A thumb pushes on this piece with up to 300 N, often wet and greasy: it lines the thumb loop of kitchen scissors. The loop is black ABS, 12.5 mm thick and centred on z = 0. Measured from the pivot, its seven-sided hole has corners at (39.6, 12.3), (74.2, 12.5), (108, 7.2), (113.8, 14.4), (93.2, 39.7), (51.6, 42.3) and (36.7, 20.4).

A rib stands 1.5 mm into the hole at mid-thickness, 1.2 mm thick at its crest. From the back, two corner pockets near (43, 30) and (106, 10) reach z = 1.5, and a 6 × 4 mm tapered hole at (73, 12.5) reaches z = 0. All three must end up closed, so that food can't collect. A steel lug also shows in the hole at x = 68 to 77, up to y = 14.1, from z = 0 to 3. Leave a clear opening of at least 25 by 18 mm. The range's accent colour is blue, and 50,000 are needed a year.

Grip, a bond to ABS and closed pockets all point to a blue TPE, moulded into the finished loop as a second shot. It fuses to the ABS, wraps the rib from both sides and fills the pockets and the tapered hole, so it is keyed as well as bonded.

The clear opening is about 66 mm long and 20 mm across its waist. A band 4 mm high runs round its middle with 3 degrees of draft. From there facets slope out to both faces of the loop, so the thumb meets no square edge.

Where the thumb presses, near x = 80, there is nearly 3 mm of TPE over the rib. It thins to 1.2 mm at the end next to the pivot, and to about 1 mm over the corner of the steel lug. I accept that, since the lug is small and stays covered.

The model, in CadQuery:

```python
"""Thumb liner."""

import math
import cadquery as cq

BLADE_T = 3
TANG_END = [(30.5, 4, 3), (36, 3.3, 20), (97, 3.3, 1.6), (97, 8, 1.6)]  # the blade's steel tang, inside the ABS
TANG_LUG = [(77, 11, 1.6), (75.5, 14.1, 1.6), (69.5, 14.1, 1.6), (68, 11.4, 1.6)]  # the mould grips it, the liner covers it
TANG_ROOT = [(34, 11.2, 9), (32.5, 27.5, 0)]  # a wide sweep where the bending is greatest
TANG_OUTLINE = TANG_END + TANG_LUG + TANG_ROOT
HANDLE_T = 12.5  # centred on z = 0, where the blades meet, so the two handles lie level; the back's shape mirrors the front's
WALL_Z, CROWN_Z, GRIP_Z = 3.5, HANDLE_T / 2, 2  # heights of side wall, crown and the opening's wall
DRAFT, WALL_LEAN = 3, 8
RIB_W, RIB_Z, RIB_ROOT_Z = 1.5, 0.6, 1.1  # the liner wraps round this rib
PIN_X, PIN_Y, PIN_L, PIN_W = 73, 12.5, 6, 4  # a pin of the mould backs the tang; the liner fills its print and is gated there
CORE_Z = 1.5  # the thick corners are cored from the back to here, and the liner keys into them
OUTER_R, CREASE_R, OPENING_R = 1.2, 0.6, 2
GAP = 2  # half the gap between the closed handles
THUMB_LOOP = {
    "outline": [(31.5, GAP), (113.5, GAP), (119, 12.5), (94, 43.7), (50, 47), (21.3, 19.2)],
    "crown": [(33, 5.7), (109.6, 4.8), (116, 14.2), (94, 41.8), (51, 44.5), (25.4, 18.1)],
    "funnel": [(34.2, 7.6), (74.4, 11.8), (108.7, 6.2), (114.6, 14.3), (93.5, 40.4), (51.4, 43), (28, 18.8)],
    "seam": [(39.6, 12.3), (74.2, 12.5), (108, 7.2), (113.8, 14.4), (93.2, 39.7), (51.6, 42.3), (36.7, 20.4)],
    "opening": [(44, 16.2), (73, 17), (104.7, 12), (106.8, 15), (90, 36.4), (52.6, 38.7), (40.6, 21.3)],
    "cores": [[(34.5, 25.5), (41, 21), (51, 35), (47, 38)], [(100, 7), (109.5, 5.5), (114, 12), (102, 17)]]}


def tan(degrees):
    return math.tan(math.radians(degrees))


def rounded(corners):
    """A wire from corners (x, y, radius)."""
    wire = cq.Wire.makePolygon([cq.Vector(x, y, 0) for x, y, _ in corners], close=True)
    for x, y, radius in corners:
        if radius:
            corner = min(wire.Vertices(), key=lambda v: math.hypot(v.X - x, v.Y - y))
            wire = wire.fillet2D(radius, [corner])
    return wire


def crease(points, z, radius, inset=0):
    """A loop's section at height z, moved inward by inset."""
    wire = cq.Wire.makePolygon([cq.Vector(x, y, z) for x, y in points], close=True)
    if inset:
        wire = wire.offset2D(-inset, "intersection")[0]
    return wire.fillet2D(radius, wire.Vertices())


def loft(sections):
    return cq.Workplane(obj=cq.Solid.makeLoft(sections, True))


def ring(loop):
    """A whole loop, ABS and liner as one: wall, chamfer and crown outside, a faceted funnel inside."""
    outside = loft([
        crease(loop["outline"], 0, OUTER_R),
        crease(loop["outline"], WALL_Z, OUTER_R, WALL_Z * tan(WALL_LEAN)),
        crease(loop["crown"], CROWN_Z, CREASE_R),
    ])
    inside = loft([
        crease(loop["opening"], 0, OPENING_R),
        crease(loop["opening"], GRIP_Z, OPENING_R, -GRIP_Z * tan(DRAFT)),
        crease(loop["funnel"], CROWN_Z, CREASE_R),
    ])
    return outside.cut(inside).mirror("XY", union=True)


def seat(loop):
    """The room that the ABS leaves for the liner, with its rib, the print of the pin and the cored pockets."""
    slope, top = tan(DRAFT), CROWN_Z + 0.5
    steps = [(0, RIB_W), (RIB_Z, RIB_W - RIB_Z * slope), (RIB_ROOT_Z, (top - RIB_ROOT_Z) * slope), (top, 0)]
    room = loft([crease(loop["seam"], z, CREASE_R, inset) for z, inset in steps]).mirror("XY", union=True)
    pin = (
        cq.Workplane("XY", origin=(PIN_X, PIN_Y, -top))
        .slot2D(PIN_L, PIN_W, 90)
        .extrude(top, taper=DRAFT)
    )
    room = room.union(pin)

    # The drafted pockets in the back of a loop.
    depth = CROWN_Z + 1 + CORE_Z
    for pocket in loop["cores"]:
        room = room.union(loft([
            crease(pocket, CORE_Z - depth, CREASE_R),
            crease(pocket, CORE_Z, CREASE_R, depth * tan(DRAFT)),
        ]))
    return room


tang = cq.Workplane("XY").add(rounded(TANG_OUTLINE)).toPending().extrude(BLADE_T)

result = ring(THUMB_LOOP).intersect(seat(THUMB_LOOP)).cut(tang)
```
